This crank swings a palletizing robot's upper arm through a push rod. Z is the shoulder axis, and z = 0 the arm's middle plane. A reducer bolts on at z = 205 mm: 190 mm spigot, twelve M20 screws on a 260 mm circle, in three groups of four, 20° apart, centred on 90°, 210° and 330° from +X. A 70 mm journal is pressed in from z = 154. The push rod's 90 mm wide eye turns on a shaft with 50 mm seats beside the eye, 520 mm out, centred on z = 0. The shaft's 58 mm head seats at z = 84, and an M12 set screw at z = 69 locks the shaft. With the crank at 0°, along +X, a 10 mm setting pin enters it from the frame at (284, -50). Beside the hub, the lower arm ends at z = 146 and the frame starts at z = 215. Torque is 8,000 N m rated, 17,500 N m peak, with the rod up to 70° off square. Frame pads 50 mm across, at (50, -226) facing +X and (-226, 50) facing +Y, both at z = 181.5, must stop it at -21° and +121° and may push with 150 kN. Make 100 a year.

The rod pulls in one plane and the reducer sits in another, so the crank has to step sideways and resist being bent by it. At the peak the rod carries 17,500 / (0.52 x cos 70°) = 98 kN. About 92 kN of that runs along the crank, 181 mm from the middle of the web, which makes 16.7 kN m.

The web is therefore up to 58 mm thick. That leaves 6 mm to the lower arm and 5 mm to the frame. It is as deep as the hub, whose radius is 165 mm. I estimate 185 MPa at the peak, still to be tested.

Ductile iron in sand suits the stepped, partly hollow shape. It is cast on edge, so that the step lies in the parting. The fork is 104 mm wide inside and 184 mm outside, and holds the shaft on both sides of the eye. Two heels on the web meet the pads.

CAD program (CadQuery, mm):

```python
"""Crank."""

import math
import cadquery as cq

DRAFT = 1.5  # degrees, sand castings
STOCK = 4  # on machined faces of castings
EDGE_BREAK, BOSS_BREAK = 0.5, 1.5  # chamfers on plates, and round the faced bosses of castings, where the draft takes some of it
CRANK = 520
SYNC_PIN = 10
CRANK_SYNC = (284, -50)
HUB_FACE = 205
CRANK_IN = 152
CRANK_OUT = 211
CRANK_HUB = 165
CRANK_STOPS, HEEL, HEEL_REACH = (-21, 121), 50, 226  # the angles where a heel of the crank meets a pad of the frame, and where that pad's face and axis lie
CRUSH_CUP = 50
PIVOT_JOURNAL = 50
FORK_GAP, FORK_FACE = 52, 92
LOCK_SCREW = 12
LOCK_LENGTH = 25
LOCK_GROOVE = (11, 3)
CRANK_ROWS = [(196, 158, 204, -175, 32), (250, 118, 206, -150, 28), (305, 36, 200, -120, 26), (370, -66, 150, -102, 34), (445, -86, 96, -86, 48), (520, -84, 84, -62, 58)]
CRANK_HOLLOW = [(285, 112, 178, -100, 8), (360, 6, 132, -78, 12), (410, -34, 86, -62, 22), (455, -36, 40, -44, 30)]
REDUCER_CARRIER, REDUCER_SPIGOT, REDUCER_CIRCLE, REDUCER_SCREW, REDUCER_CLOCK = 340, 190, 260, 20, 90
CENTRE = [(0, 0)]


def polar(radius, angle, centre=(0, 0)):
    return centre[0] + radius * math.cos(math.radians(angle)), centre[1] + radius * math.sin(math.radians(angle))


def contour(circles, level=0):
    """The outline of a belt laid anticlockwise round circles (x, y, radius); a negative radius is a hollow."""
    outline = cq.Workplane("XY", origin=(0, 0, level))
    if len(circles) == 1:
        x, y, radius = circles[0]
        return outline.moveTo(x, y).circle(radius)
    following = circles[1:] + circles[:1]
    normals = [math.degrees(math.atan2(b[1] - a[1], b[0] - a[0]) - math.acos((a[2] - b[2]) / math.dist(a[:2], b[:2]))) for a, b in zip(circles, following)]
    outline = outline.moveTo(*polar(circles[0][2], normals[-1], circles[0]))
    for k, (a, b) in enumerate(zip(circles, following)):
        sweep = (normals[k] - normals[k - 1]) % 360 - (360 if a[2] < 0 else 0)
        outline = outline.threePointArc(polar(a[2], normals[k - 1] + sweep / 2, a), polar(a[2], normals[k], a))
        outline = outline.lineTo(*polar(b[2], normals[k], b))
    return outline.close()


def twin(circles, half, edge):
    """A contour drawn with draft to both sides of a parting plane, its outer edges rounded."""
    lean = half * math.tan(math.radians(DRAFT))
    foot = contour(circles).val()
    top = contour([(x, y, radius - lean) for x, y, radius in circles], half).val()
    piece = cq.Workplane(obj=cq.Solid.makeLoft([foot, top], True))
    return piece.faces(">Z").edges().fillet(edge).mirror("XY", union=True)


def beam(sections, edge, draft=DRAFT):
    """A loft through sections (x, two edges at the parting, depth under it, height over it), drafted and with round corners."""
    slope = math.tan(math.radians(draft))
    wires = []
    for x, a0, a1, low, high in sections:
        corners = [(a0, 0), (a0 - low * slope, low), (a1 + low * slope, low), (a1, 0), (a1 - high * slope, high), (a0 + high * slope, high)]
        wire = cq.Wire.makePolygon([cq.Vector(x, y, z) for z, y in corners], close=True)
        wires.append(wire.fillet2D(edge, [v for v in wire.Vertices() if abs(v.Y) > 1]))
    return cq.Workplane(obj=cq.Solid.makeLoft(wires))


def turned(profile, plane=cq.Plane.XY()):
    """A profile of (radius, height) revolved about the plane's normal."""
    section = cq.Plane(plane.origin, plane.xDir, -plane.yDir)
    return cq.Workplane(section).polyline(profile).close().revolve(360, (0, 0, 0), (0, 1, 0))


def side(up, level, spot):
    """The plane of a face that looks along the axis named, at that coordinate."""
    if up == "+X":
        return cq.Plane((level, *spot), (0, 1, 0), (1, 0, 0))
    return cq.Plane((*spot, level), (1, 0, 0), (0, 0, 1 if up == "+Z" else -1))


PITCH = {12: 1.75, 20: 2.5}
CLEARANCE = {6: 6.6, 12: 13.5}
DRILL_POINT = math.tan(math.radians(31))
OVERRUN = 1  # of the tools above the face that they enter


def mouth(r, lead=0):
    """The upper end of a hole's profile, with its countersink."""
    if lead:
        return [(0, OVERRUN), (r + lead + OVERRUN, OVERRUN), (r, -lead)]
    return [(0, OVERRUN), (r, OVERRUN)]


def seat(up, level, spots, d, clear=STOCK + 1):
    """A faced circle; all is cleared to some height above it."""
    return [turned([(0, 0), (d / 2, 0), (d / 2, clear), (0, clear)], side(up, level, spot)) for spot in spots]


def bore(up, level, spots, d, depth, lead=1.0):
    return [turned([*mouth(d / 2, lead), (d / 2, -depth), (0, -depth)], side(up, level, spot)) for spot in spots]


def broken(up, level, spots, d, lead=BOSS_BREAK):
    """The chamfer round a face."""
    r, depth = d / 2 - lead, lead + 0.5
    ring = [(r - OVERRUN, OVERRUN), (r + depth, -depth), (r + depth + 0.1, -depth), (r + 2 * depth + 0.1 + OVERRUN, OVERRUN)]
    return [turned(ring, side(up, level, spot)) for spot in spots]


def drilled(up, level, spots, d, depth, sink=0):
    r = d / 2
    return [turned([*mouth(r, sink), (r, -depth), (0, -depth - r * DRILL_POINT)], side(up, level, spot)) for spot in spots]


def tapped(up, level, spots, d, depth):
    r, pilot, end = d / 2, round((d - PITCH[d]) * 20) / 40, -depth - 3 * PITCH[d]
    profile = [*mouth(r), (r, -depth), (pilot, -depth), (pilot, end), (0, end - pilot * DRILL_POINT)]
    return [turned(profile, side(up, level, spot)) for spot in spots]


SIDES = (("+Z", 1), ("-Z", -1))


def carrier_screws():
    """Four in each of the carrier's three posts."""
    return [polar(REDUCER_CIRCLE / 2, REDUCER_CLOCK + 120 * post + 20 * k - 30) for post in range(3) for k in range(4)]


CRANK_END = (CRANK, 0)
CRANK_EYE, ROD_HEAD, ROD_HEAD_SUNK = 66, 58, 8
JOURNAL_SEAT = 70
CRANK_CLAMPS = [(-68, 0), (170, -192), (175, 65), (425, 0)]  # clamping holes
CRANK_BOSS = 116  # the face of a boss on the sloping flank, square to the last clamping hole


def fork_bore():
    """Both cheeks of a fork, faced and bored each from its side, and then honed in line."""
    faces = [(up, hand * FORK_FACE, [CRANK_END]) for up, hand in SIDES]
    return [*(tool for face in faces for tool in seat(*face, 2 * CRANK_EYE + 8)),
            *(tool for face in faces for tool in bore(*face, PIVOT_JOURNAL, FORK_FACE - FORK_GAP + 2)),
            *(tool for face in faces for tool in broken(*face, 2 * CRANK_EYE, EDGE_BREAK))]


def lock_holes():
    """The way of a lock screw, from the rim of a fork's near cheek into its bore"""
    spots, thread = [(0, (FORK_GAP + FORK_FACE) / 2 - 3)], LOCK_LENGTH - LOCK_GROOVE[1]
    return [*drilled("+X", CRANK + CRANK_EYE, spots, CLEARANCE[LOCK_SCREW], CRANK_EYE - PIVOT_JOURNAL / 2 - thread, BOSS_BREAK),
            *tapped("+X", CRANK + PIVOT_JOURNAL / 2 + thread, spots, LOCK_SCREW, thread + 5)]


CRANK_CUTS = [
    # push rod fork, with its sunk shaft head and lock screw
    *fork_bore(),
    *bore("+Z", FORK_FACE, [CRANK_END], ROD_HEAD + 2, ROD_HEAD_SUNK, EDGE_BREAK),
    *lock_holes(),
    # hub face
    *seat("+Z", HUB_FACE, CENTRE, REDUCER_CARRIER + 6, CRANK_OUT - HUB_FACE + 6),
    *seat("+Z", CRANK_OUT - 1, [(237, 0)], 162),  # it lies on this in the next set-up
    # reducer spigot and screws
    *bore("+Z", HUB_FACE, CENTRE, REDUCER_SPIGOT, 10),
    *tapped("+Z", HUB_FACE, carrier_screws(), REDUCER_SCREW, HUB_FACE - CRANK_IN + 6),
    # journal
    *seat("-Z", CRANK_IN + 2, CENTRE, 110, 3),
    *bore("-Z", CRANK_IN + 2, CENTRE, JOURNAL_SEAT, 40),
    # sync pin
    *drilled("+Z", CRANK_OUT - 1, [CRANK_SYNC], SYNC_PIN, 12, 0.5),
    # clamping
    *drilled("+Z", CRANK_OUT, CRANK_CLAMPS[:3], CLEARANCE[6], CRANK_OUT - CRANK_IN + 1),
    *drilled("+Z", CRANK_BOSS, CRANK_CLAMPS[3:], CLEARANCE[6], CRANK_BOSS - FORK_GAP + 1, EDGE_BREAK),
    *drilled("-Z", STOCK - FORK_FACE, CRANK_CLAMPS[3:], CLEARANCE[6], FORK_FACE - FORK_GAP, BOSS_BREAK),
]


def on_edge(circles, far, near):
    """A plate between two levels that is moulded standing: its faces have their draft from y = 0."""
    lean = 300 * math.tan(math.radians(1.2))
    mould = (
        cq.Workplane("YZ", origin=(-300, 0, 0))
        .polyline([(0, far), (-300, far + lean), (-300, near - lean), (0, near), (300, near - lean), (300, far + lean)])
        .close()
        .extrude(1100)
    )
    return contour(circles, far - 1).extrude(near - far + 2).intersect(mould)


def crank_body():
    """The push rod pulls far to one side of the hub, so the web is as thick as the gap beside the lower arm allows, and as deep as the hub; its two heels meet the stops"""
    flank = [((HEEL - 20, 40 - HEEL_REACH), -20), ((HEEL + 16, -HEEL_REACH - CRUSH_CUP / 2), 16)]
    heels = []
    for stop, hand in zip(CRANK_STOPS, (1, -1)):
        heel = []
        for spot, radius in flank[::hand]:
            x, y = spot[::hand]
            heel.append((*polar(math.hypot(x, y), math.degrees(math.atan2(y, x)) - stop), radius))
        heels.append(heel)
    lower, upper = heels
    web = (
        on_edge([(0, 0, CRANK_HUB), *lower, (236, -116, 60), (290, 0, 12), *upper], CRANK_IN, CRANK_OUT)
        .edges("not |Z")
        .filter(lambda edge: edge.BoundingBox().ylen > 0.1)
        .chamfer(2)  # round both faces of the web
    )
    arm = (
        beam(CRANK_ROWS, 14, 2)
        .add(on_edge([(*CRANK_CLAMPS[3], 10)], FORK_FACE, CRANK_BOSS))
        .add(on_edge([(*CRANK_END, CRANK_EYE)], -FORK_FACE - STOCK, FORK_FACE + STOCK))
    )
    return web.union(arm)


def crank_core():
    swing = twin([(*CRANK_END, 84), (CRANK + 60, 120, 40), (300, 66, 36)], FORK_GAP, 6)  # the push rod swings here
    hollow = (
        beam(CRANK_HOLLOW, 7)
        .add(turned([(0, CRANK_IN - 40), (29, CRANK_IN - 38), (31, HUB_FACE - 16), (84, HUB_FACE - 16), (88, HUB_FACE + STOCK), (88, HUB_FACE + 40), (0, HUB_FACE + 44)]))
        .add(turned([(0, -FORK_FACE - 42), (20, -FORK_FACE - 40), (21, 0), (20, FORK_FACE + 40), (0, FORK_FACE + 42)], side("+Z", 0, CRANK_END)))
    )
    return swing.union(hollow)


machining = cq.Workplane("XY").newObject([tool.val() for tool in CRANK_CUTS])
crank = crank_body().cut(crank_core()).cut(machining)

result = crank
```
